Please design the front one of two pistons that work in line in a panel clamp. Datum is its rear face, lengths forward.

It runs 30 mm in a 28 mm bore, with a bought seal 28 x 22 x 2.3. Its shaft passes a bronze gland with a 10.1 mm bore and a lip seal for a 10 mm rod. The shaft shoulders at 50 mm against a steel block with a centring recess, 7 mm wide and 2.3 deep. The second piston butts on the rear face and centres there with a 6.94 mm spigot, 2 long. That piston's shaft has its own gland, 59 mm behind the first. An M5 screw runs through everything into the block.

Urethane rings, 25 mm outside and 19.6 inside, stop the piston at both ends. Air is at 2 to 7 bar, giving up to 376 N on the shaft side; the second piston pushes through this one with up to 431 N. 300 a year.

Two glands 59 mm apart already guide the joined shafts, so the piston need not touch its bore. I make it 27.6 mm in diameter, 0.2 mm clear all round, and leave contact to the seal. It is 9 mm long, with the seal groove, 2.5 wide and 22 at the root, in the middle.

Piston and shaft are one piece of stainless 303, turned from bar; that saves a joint and keeps them concentric. The shaft is then ground and hard-chromed for the lip seal.

A 5.3 mm hole clears the screw. The shaft keeps 56 mm² of section, so 431 N adds under 8 MPa to the screw's clamping. At the front a 6.94 mm spigot, 2 long, enters the block's recess, and the shoulder carries the load. The rear face has a 7 mm recess, 2.3 deep, so the other spigot centres without bottoming.

The shaft's root has a 0.5 mm fillet, small enough to enter the gland's lead-in while the urethane gives.

CAD program (FreeCAD, mm):

```python
"""Piston."""

import FreeCAD as App
import Part
from FreeCAD import Vector

LEAD = 0.5  # chamfer of the piston's edges; the taper at the shaft's end is twice as long
SMALL_LEAD = 0.3  # lead-in of spigot and recess, and how far the shaft's end tapers in
SPIGOT_PLAY = 0.06
ROD_D = 10
STROKE = 30
BORE_FLOOR_X = 69
PISTON_D, PISTON_L = 27.6, 9  # the two glands carry the pistons clear of their bores
PISTON_FILLET = 0.5  # the gland's lead-in clears it while the shock pad gives
PISTON_HOLE_D, ROD_SPIGOT_D, ROD_SPIGOT_L, ROD_RECESS = 5.3, 7, 2, 2.3
SOCKET_D = 29  # here it only makes the groove's cutter wider than the piston
PISTON_SEAL_ID = 22
PISTON_GROOVE_W = 2.5
PAD_T = 2
PIN_CLOSED_X = 44
BLOCK_REAR = 16
PISTON_X = BORE_FLOOR_X + PAD_T + STROKE + PISTON_L  # its rear face, with the jaw closed
ROD_END_X = PIN_CLOSED_X + BLOCK_REAR
PISTON_REACH = PISTON_X - ROD_END_X


def revolved(*points):
    """A closed outline of (radius, z), revolved about z."""
    corners = [Vector(r, 0, z) for r, z in points]
    outline = Part.Face(Part.makePolygon(corners + corners[:1]))
    return outline.revolve(Vector(0, 0, 0), Vector(0, 0, 1), 360)


def ring_groove(z, root, width):
    """The room of the seal's groove at z on the piston."""
    base = Vector(0, 0, z - width / 2)
    return Part.makeCylinder(SOCKET_D / 2 + 1, width, base).cut(Part.makeCylinder(root / 2, width, base))


def shaft_profile(reach):
    rod, spigot, end = ROD_D / 2, (ROD_SPIGOT_D - SPIGOT_PLAY) / 2, reach + ROD_SPIGOT_L
    return [(spigot - SMALL_LEAD, end), (spigot, end - SMALL_LEAD), (spigot, reach), (rod - SMALL_LEAD, reach), (rod, reach - 2 * LEAD), (rod, PISTON_L)]


def piston_profile():
    r = PISTON_D / 2
    return [(r - LEAD, PISTON_L), (r, PISTON_L - LEAD), (r, LEAD), (r - LEAD, 0)]


def piston_blank(reach):
    """A piston with its shaft. Origin: the middle of its rear face; the shaft points up, to its shoulder at reach."""
    bore = PISTON_HOLE_D / 2
    piston = revolved((bore, reach + ROD_SPIGOT_L), *shaft_profile(reach), *piston_profile(), (bore, 0))
    shaft_foot = [
        e for e in piston.Edges
        if isinstance(e.Curve, Part.Circle)
        and abs(e.Curve.Radius - ROD_D / 2) < 1e-4
        and abs(e.Curve.Center.z - PISTON_L) < 1e-4
    ]
    piston = piston.makeFillet(PISTON_FILLET, shaft_foot)
    return piston.cut(ring_groove(PISTON_L / 2, PISTON_SEAL_ID, PISTON_GROOVE_W))


# takes the rear piston's spigot
r = ROD_SPIGOT_D / 2
recess = revolved((0, 0), (r + SMALL_LEAD, 0), (r, SMALL_LEAD), (r, ROD_RECESS), (0, ROD_RECESS))

result = piston_blank(PISTON_REACH).cut(recess)
Part.show(result)
```
